- Floor, sides and back of a 46 kg battery module that slides into a rack. 48,000 a year.
- Datum: x from the middle, y from the front panel's back, z from the underside.
- Rails: ledges 25 wide under both edges; guide pads 439.4 apart at z = 18 to 34.
- Panel: closes the front; its ears are screwed to the earthed rack, and its lower return, 389 wide, lies on the floor as far as y = 12. Handles are welded to its back at x = ±208, z = 15.5 and 117.5.
- Lid: 437.6 wide inside, underside at z = 131.8; skirts at the sides and back reach down to z = 118. Side screws M3 at y = 280 and 480, z = 124; slots for pegs at y = 14, z = 124.
- Cell stack: two cross members, 426.7 long, tapped M6 in their ends at y = 88.6 and 527.4, z = 21. Stack length varies slightly. The film under the cells is glued to the floor.
- Fuse insulator: M6 stud, 1.5 long, at x = -6, y = 27; a well 9 wide, 2 deep surrounds it.
- Transport shock: 25.5 g on the 35 kg stack.
- Warm air and vent gas must escape; no finger may enter.

The tray carries the stack, slides between close guides and forms most of the earthed case. It is one sheet of 1.52 mm DC01 steel. At 48,000 a year a die pierces, forms and blanks it; the brake folds it.

The stack's screws sit at the height of the guide pads, which leave 1.3 mm a side. So each screw has a seat embossed 3.5 mm inward: it sinks the head and meets the cross member's end. The 7.5 mm holes take up the stack's length. If the glue bears nothing, a shock puts 35 × 25.5 × 9.81 / 4 = 2.2 kN on each screw, or 2,200 / (6 × 1.52) = 241 MPa of bearing. The holes may dent, which a test must show.

The front flanges are 84 mm high, to end clear of the handles' welds. Threads for lid and insulator are collars drawn from the sheet. Two drawn pegs hold the lid's front, which saves two screws. Eight slots high in the back, 5 mm wide, let gas out and keep fingers away.

The model, in FreeCAD:

```python
"""Module tray. The panel is welded to its flanges and its floor before the coat, so that the ear screws earth the whole case"""

import math

import FreeCAD as App
import Part
from FreeCAD import Vector

THIN = 1.21
MEDIUM = 1.52
COLLAR_H = {3: 1.3, 4: 1.5, 6: 1.9}
CASE_W = 440
CASE_D = 568
MODULE_H = 133
LID_PLAY = 0.4  # a side, in bare metal
TRAY_W = CASE_W - 2 * (THIN + LID_PLAY)
SEAM = 0.5
WELD_FLANGE, WELD_FLANGE_H = 18, 84  # a module's flanges lie between the handles' welds
LID_SCREW_DROP = 9
LID_SCREW_Y = (280, 480)
LID_PEG_Y, LID_PEG_BORE, LID_PEG_H = 14, 4, 1.5
LID_PEG_D = LID_PEG_BORE + MEDIUM
GRILLE_SLOT, GRILLE_SLOTS, GRILLE_PITCH, GRILLE_DROP = (45, 5), 8, 15, 38
PLUS_X = -106
LUG_Y = 27
CELL_T = 50
ROW_CELLS = 8
LINER_T = 0.5
CELL_GAP = 2.2
CELL_PITCH = CELL_T + CELL_GAP
STACK_L = ROW_CELLS * CELL_PITCH + CELL_GAP + 2 * LINER_T
STACK_Y = 308
FUSE_PITCH = 100
FUSED_X = PLUS_X + FUSE_PITCH  # middle of the fuse's insulator
SEAT_D, SEAT_H, SEAT_HOLE = 16, 3.5, 7.5
END_PLATE_T = 18
END_REBATE = 13.5  # keeps the cross member's face 13 above the cells' lower edge, as its top is 13 under their upper one
PORT_BLOCK = 12
PORT_Z = END_REBATE + PORT_BLOCK / 2
STACK_SCREWS = [(STACK_Y + side * (STACK_L + END_PLATE_T) / 2, MEDIUM + PORT_Z) for side in (-1, 1)]  # as (y, z) in each wall


def folded(start, corner, end, t):
    """The section of a sheet with one square bend: one face follows the points, the metal lies inside the bend, whose inside radius is t."""
    u = (start - corner).normalize()
    v = (end - corner).normalize()
    centre = corner + (u + v) * (2 * t)
    to_bend = (u + v) * -math.sqrt(0.5)
    outside = [corner + u * (2 * t), centre + to_bend * (2 * t), corner + v * (2 * t)]
    inside = [centre - u * t, centre + to_bend * t, centre - v * t]
    return Part.Face(Part.Wire([
        Part.makeLine(start, outside[0]),
        Part.Arc(*outside).toShape(),
        Part.makeLine(outside[2], end),
        Part.makeLine(end, end + u * t),
        Part.makeLine(end + u * t, inside[0]),
        Part.Arc(*inside).toShape(),
        Part.makeLine(inside[2], start + v * t),
        Part.makeLine(start + v * t, start),
    ]))


def block(x, y, z):
    """A box between two values on each axis."""
    return Part.makeBox(x[1] - x[0], y[1] - y[0], z[1] - z[0], Vector(x[0], y[0], z[0]))


def bosses(points, way, d, height):
    """Round bosses that stand on the points."""
    return [Part.makeCylinder(d / 2, height, point, way) for point in points]


def collars(sheet, points, way, thread, t):
    """Extruded, tapped holes; the sheet lies from the points along the way, and the collars stand on its far side."""
    height = t + COLLAR_H[thread]
    return sheet.fuse(bosses(points, way, thread + t, height)).cut(bosses(points, way, thread, height))


def seats(sheet, points, way, d, height, t):
    """Round embosses with walls at 45 degrees; the sheet lies from the points along the way, and they rise on its far side."""
    outer, inner = [
        [Part.makeCone(d / 2 + height, d / 2, height, point + way * level, way) for point in points]
        for level in (t, 0)
    ]
    return sheet.fuse(outer).cut(inner)


def slot(x, y, z, length, width, depth):
    """An upright slot with round ends, centred on x and z, that runs from y along +y."""
    r, h = width / 2, (length - width) / 2
    a, b = Vector(x + r, y, z - h), Vector(x + r, y, z + h)
    c, d = Vector(x - r, y, z + h), Vector(x - r, y, z - h)
    outline = Part.Wire([
        Part.makeLine(a, b),
        Part.Arc(b, Vector(x, y, z + h + r), c).toShape(),
        Part.makeLine(c, d),
        Part.Arc(d, Vector(x, y, z - h - r), a).toShape(),
    ])
    return Part.Face(outline).extrude(Vector(0, depth, 0))


def tray(height, flange, flange_h):
    """Floor, sides and back in one sheet, with two front flanges for the panel."""
    half, top, bend = TRAY_W / 2, height - 2 * THIN, 2 * MEDIUM
    relief = bend + 1
    low = (height - flange_h) / 2
    side = folded(Vector(0, relief, 0), Vector(half, relief, 0), Vector(half, relief, top), MEDIUM)
    back = folded(Vector(0, CASE_D - 2 * relief, 0), Vector(0, CASE_D, 0), Vector(0, CASE_D, top), MEDIUM)
    front = folded(Vector(half - flange, 0, low), Vector(half, 0, low), Vector(half, 2 * relief, low), MEDIUM)
    piece = side.extrude(Vector(0, CASE_D - 2 * relief, 0)).multiFuse([
        back.extrude(Vector(half - relief, 0, 0)),
        front.extrude(Vector(0, 0, flange_h)),
        # Side and back close the corner above its relief
        block((half - MEDIUM, half), (CASE_D - relief, CASE_D), (relief, top)),
        block((half - relief, half - MEDIUM - SEAM), (CASE_D - MEDIUM, CASE_D), (relief, top)),
    ]).removeSplitter()
    screws = [Vector(half, y, height - LID_SCREW_DROP) for y in LID_SCREW_Y]
    piece = collars(piece, screws, Vector(-1, 0, 0), 3, MEDIUM)
    peg = Vector(half, LID_PEG_Y, height - LID_SCREW_DROP)
    out = Vector(1, 0, 0)
    piece = piece.fuse(bosses([peg], out, LID_PEG_D, LID_PEG_H))
    piece = piece.cut(bosses([peg - out * MEDIUM], out, LID_PEG_BORE, MEDIUM + LID_PEG_H))
    piece = piece.removeSplitter()
    piece = piece.fuse(piece.mirror(Vector(0, 0, 0), Vector(1, 0, 0))).removeSplitter()
    # Finger-proof slots high in the back let out warm air and vent gas
    return piece.cut([
        slot((i - (GRILLE_SLOTS - 1) / 2) * GRILLE_PITCH, CASE_D - MEDIUM, height - GRILLE_DROP, *GRILLE_SLOT, MEDIUM)
        for i in range(GRILLE_SLOTS)
    ])


piece = tray(MODULE_H, WELD_FLANGE, WELD_FLANGE_H)
# The walls carry the stack's cross members on embossed seats, which sink the screw heads; wide holes take up the stack's length
for side in (-1, 1):
    spots = [Vector(side * TRAY_W / 2, y, z) for y, z in STACK_SCREWS]
    inward = Vector(-side, 0, 0)
    piece = seats(piece, spots, inward, SEAT_D, SEAT_H, MEDIUM)
    piece = piece.cut(bosses([spot + inward * SEAT_H for spot in spots], inward, SEAT_HOLE, MEDIUM))
piece = collars(piece, [Vector(FUSED_X, LUG_Y, 0)], Vector(0, 0, 1), 6, MEDIUM)  # for the fuse's insulator

result = piece.removeSplitter()
Part.show(result)
```
